- The stationary half of an AC contactor's magnet. It must hold the moving half without chatter, and let go when the coil is switched off.
- Coil: 230 V, 50 Hz, 2,900 turns, round the centre pole. It must still hold at 85% voltage against 53 N of springs.
- Datum: the core's underside, on its centre line; y along the core.
- Moving half: three poles, 20 mm deep in x. The centre one spans y = ±7, the outer ones 18 to 26 on each side. They land at z = 23.
- Coil former: sits on the core at z = 8 and is 35.4 mm wide in y. Its bore is 14.8 x 20.8 at the bottom.
- Two copper shading rings, 1.5 x 1.5 in section with a 4.7 x 20.6 window, each go round the outermost part of an outer pole. Their tops lie 1 mm below the pole face.
- Below, a soft cushion, and two ribs 20.4 apart in x. The chamber is 55.9 long.
- 6,000 a year.

An alternating flux would drive eddy currents through solid iron, so the core is a stack of forty 0.5 mm sheets of electrical steel, stamped and interlocked. The pole faces are then ground, because a stepped face would leave air gaps and hum.

It is an E, 52 mm long and 23 high. At 230 V the peak flux is 230 / (4.44 x 50 x 2,900) = 0.36 mWb. Over the 14 x 20 mm centre leg that is about 1.3 T. The yoke carries half of the flux in each direction and is 8 mm deep, a little more than half the leg.

The pull would drop to zero a hundred times a second. A groove 1.8 wide and 2.5 deep in each outer pole takes one side of a shading ring, which delays the flux in the outer 4.5 mm and keeps some pull at those moments.

The centre leg is 0.1 mm short. That gap stays open when the outer poles touch, so leftover magnetism can't hold the contactor in.

The part in CadQuery (millimetres):

```python
"""Fixed core."""

import cadquery as cq

CORE_L = 52
STACK = 20
TONGUE = 14
LEG = 8
SHADED = 4.5
FIXED_YOKE = 8
FIXED_LEGS = 15
RING = 1.5


def make_e_core(yoke, legs):
    return (
        cq.Workplane("XY")
        .box(STACK, CORE_L, yoke + legs, centered=(True, True, False))
        .faces(">Z")
        .workplane()
        .rarray(1, (CORE_L + TONGUE) / 2 - LEG, 1, 2)
        .rect(STACK, (CORE_L - TONGUE) / 2 - LEG)
        .cutBlind(-legs)
    )


core = (
    make_e_core(FIXED_YOKE, FIXED_LEGS)
    .faces(">Z")
    .workplane()
    .rect(STACK, TONGUE)
    .cutBlind(-0.1)  # gap against residual magnetism
    .faces(">Z")
    .workplane()
    .rarray(1, CORE_L - 2 * SHADED - RING - 0.3, 1, 2)  # grooves for the shading rings
    .rect(STACK, RING + 0.3)
    .cutBlind(-(RING + 1))
)

result = core
```
